This plate is the floor of a six-rotor drone's body. Datum: body centre, x along arm 1.

Neighbours with M3 threads:
- six arm mounts at 60°, 43 mm wide and reaching radius 197, threads at radii 182 and 192, 18 either side of the arm's axis
- six spacers at radius 161, midway between arms
- twelve at (±76, ±15.5), (±23, ±76), (±53, ±57)
- four board posts at (±31, −150), (±40, −78)
- four legs, threads at x ±76 and ±117.5, y ±90.5 and ±117.5

Six 1.5 mm walls stand at radius 166, midway between arms, each on two 29 mm tabs centred 32 either side of its middle. Payload leads with a small plug pass near (0, 115).

A hard landing brings 110 N and 17.4 N m from each leg. The payload weighs 50 N. A 44 V board with bare joints sits above. Outdoors; 200 a year.

The legs decide the thickness. Each one tries to bend the plate with 17.4 N m, so I take 3 mm and estimate 45 to 90 MPa round the leg screws, to be proved in a drop test. Phenolic laminate is light and insulates the plate from the board's bare joints; carbon sheet would be stiffer but conducts.

Routing cuts everything in one setting from flat sheet. The outline is a hexagon, 340 mm across the flats, which leaves about 3 mm outside the wall slots. Six lobes run out to radius 200 under the arm mounts. They taper from 60 to 41 mm, just enough to cover a 43 mm mount at radius 197. Outer corners have a 2 mm radius.

All 62 screw holes are 3.2 mm, so one cutter does them. The wall slots are 1.7 mm wide with round ends that lie beyond the square tabs. The payload's leads get a 30 × 14 mm slot.

The model, in CadQuery:

```python
"""Bottom plate."""

from math import cos, radians, sin
import cadquery as cq

ARMS = 6
PITCH = 360 / ARMS
M3_CLEAR = 3.2
BELLY_T = 3
FLAT_R, LOBE_R = 170, 200
LOBE_TIP_W, LOBE_ROOT_W, PLATE_CORNER = 41, 60, 2
WALL_R = 166
WALL_T = 1.5
TAB_AT = 32
TAB_L = 29
TAB_PLAY = 0.2
LEAD_HOLE_Y, LEAD_HOLE_L, LEAD_HOLE_W = 115, 30, 14  # way for the payload's leads
RIM_STANDOFF_R = 161
HATCH_STANDOFF = (53, 57)
DECK_STANDOFFS = ((76, 15.5), (23, 76))
BOARD_Y = -106
BOARD_POSTS = ((31, -44), (40, 28))
CLAMP_R = 177
CLAMP_SCREW_X, CLAMP_SCREW_Z = 18, (5, 15)
LEG_X = 108
LEG_Y = 104
LEG_SCREW_X, LEG_SCREW_OUT = 13.5, (9.5, -32)
SIDES = (1, -1)


def quartered(x, y):
    return [(x, y), (-x, y), (-x, -y), (x, -y)]


def paired(points):
    """Each place, left and right."""
    return [(side * x, back) for x, back in points for side in SIDES]


def turned(angle, x, y):
    c, s = cos(radians(angle)), sin(radians(angle))
    return (x * c - y * s, x * s + y * c)


ARM_ANGLES = [k * PITCH for k in range(ARMS)]
WALL_ANGLES = [a + PITCH / 2 for a in ARM_ANGLES]
RIM_POINTS = [turned(a, RIM_STANDOFF_R, 0) for a in WALL_ANGLES]
DECK_POINTS = [p for spot in DECK_STANDOFFS for p in quartered(*spot)]
HATCH_POINTS = quartered(*HATCH_STANDOFF)
STANDOFF_POINTS = RIM_POINTS + DECK_POINTS + HATCH_POINTS
CAP_POINTS, CLAMP_POINTS = ([turned(a, CLAMP_R + z, side * CLAMP_SCREW_X) for a in ARM_ANGLES for side in SIDES] for z in CLAMP_SCREW_Z)
LEG_SCREWS = paired([(LEG_SCREW_X, out) for out in LEG_SCREW_OUT])
LEG_POINTS = [(x + out * x / LEG_X, y + across) for x, y in quartered(LEG_X, LEG_Y) for across, out in LEG_SCREWS]
BOARD_HOLES = paired(BOARD_POSTS)
POST_POINTS = [(x, BOARD_Y + y) for x, y in BOARD_HOLES]


def plate_outline():
    """The hexagon with its six lobes and the slots for the walls' tabs."""
    root = (FLAT_R - LOBE_ROOT_W / 2 * sin(radians(PITCH / 2))) / cos(radians(PITCH / 2))
    lobe = [(root, -LOBE_ROOT_W / 2), (LOBE_R, -LOBE_TIP_W / 2), (LOBE_R, LOBE_TIP_W / 2), (root, LOBE_ROOT_W / 2)]
    points = [turned(a, *p) for a in ARM_ANGLES for p in lobe]
    outline = cq.Sketch().polygon(points + points[:1]).vertices().fillet(PLATE_CORNER).reset()
    for a in WALL_ANGLES:
        tabs = [turned(a, WALL_R, side * TAB_AT) for side in SIDES]
        outline = outline.push(tabs).slot(TAB_L + TAB_PLAY, WALL_T + TAB_PLAY, angle=a + 90, mode="s").reset()
    return outline


BOTTOM_HOLES = STANDOFF_POINTS + CLAMP_POINTS + CAP_POINTS + LEG_POINTS + POST_POINTS

plate = (
    cq.Workplane("XY")
    .placeSketch(plate_outline())
    .extrude(BELLY_T)
    .faces(">Z")
    .workplane(origin=(0, 0, 0))
    .pushPoints([(0, LEAD_HOLE_Y)])
    .slot2D(LEAD_HOLE_L, LEAD_HOLE_W)
    .cutThruAll()
    .faces(">Z")
    .workplane(origin=(0, 0, 0))
    .pushPoints(BOTTOM_HOLES)
    .hole(M3_CLEAR)
)

result = plate
```
